On the roof of a drone, one infrared receiver listens for echoes from walls on all four sides. It looks straight up from inside a housing, so something must bring it light that arrives level. 60,000 a year are needed.

Heights are from the top of the housing's turret:
- Turret top: flat, Ø6, with a Ø3.0 bore through its 1.6 mm thickness.
- Receiver: on the bore's axis, its dome 5.7 mm below the turret top. It must not be touched.
- Light: 940 nm, level, from any direction. Daylight should be kept out.
- Room above the turret: 2.5 mm.
- It sits outdoors in dry weather and carries no load.

Level light has to turn through 90°, whatever side it comes from. A hollow 45° cone in the top of a round head does that with no mirror coating. Polycarbonate reflects totally beyond about 40°, so light meeting the cone near 45° is turned down.

The cone is 2.8 mm across at its mouth, the same as the stem below it, so what it turns down enters the stem. The stem tapers to Ø2.6, with a bevelled tip, and ends 0.4 mm above the receiver's dome. In the Ø3.0 bore it has 0.1 mm of play a side.

The head is Ø5.6 at its foot, sits on the turret's flat and is glued there. It rises 1.9 mm.

I mould it in dark polycarbonate that passes infrared and stops visible light. The parting line runs under the head, the widest place, so both halves draw freely.

The model, in FreeCAD:

```python
"""Receiver prism. The turret's dark head. Its hollow cone turns infrared echoes from all sides down the stem to the receiver.

Heights here are the drone's own: the top of the housing's turret is at TURRET_SEAT, and TURRET_TOP is the top of this head.
"""

import FreeCAD as App
import Part
from FreeCAD import Vector

TURRET_D = 6.8
TURRET_SEAT = 78.1
TURRET_TOP = 80
PRISM_D = 2.8
RECEIVER_H = 4
BOARD_T = 0.8
IR_BOARD_Z = 67.6


def turned(profile):
    """Revolves a profile of (radius, height) about the Z axis."""
    points = [Vector(x, 0, z) for x, z in profile]
    face = Part.Face(Part.makePolygon(points + points[:1]))
    return face.revolve(Vector(0, 0, 0), Vector(0, 0, 1), 360)


r, s, tip = TURRET_D / 2, PRISM_D / 2, IR_BOARD_Z + BOARD_T + RECEIVER_H + 0.4
stem = [(0, tip), (s - 0.3, tip), (s - 0.1, tip + 0.3), (s, TURRET_SEAT)]
part = turned([*stem, (r - 0.6, TURRET_SEAT), (r - 1.1, TURRET_TOP), (s, TURRET_TOP), (0.2, TURRET_TOP - s + 0.2), (0, TURRET_TOP - s + 0.2)])

rim = [
    e for e in part.Edges
    if isinstance(e.Curve, Part.Circle)
    and abs(e.Curve.Center.z - TURRET_TOP) < 1e-4
    and abs(e.Curve.Radius - (r - 1.1)) < 1e-4
]
result = part.makeFillet(0.3, rim)
Part.show(result)
```
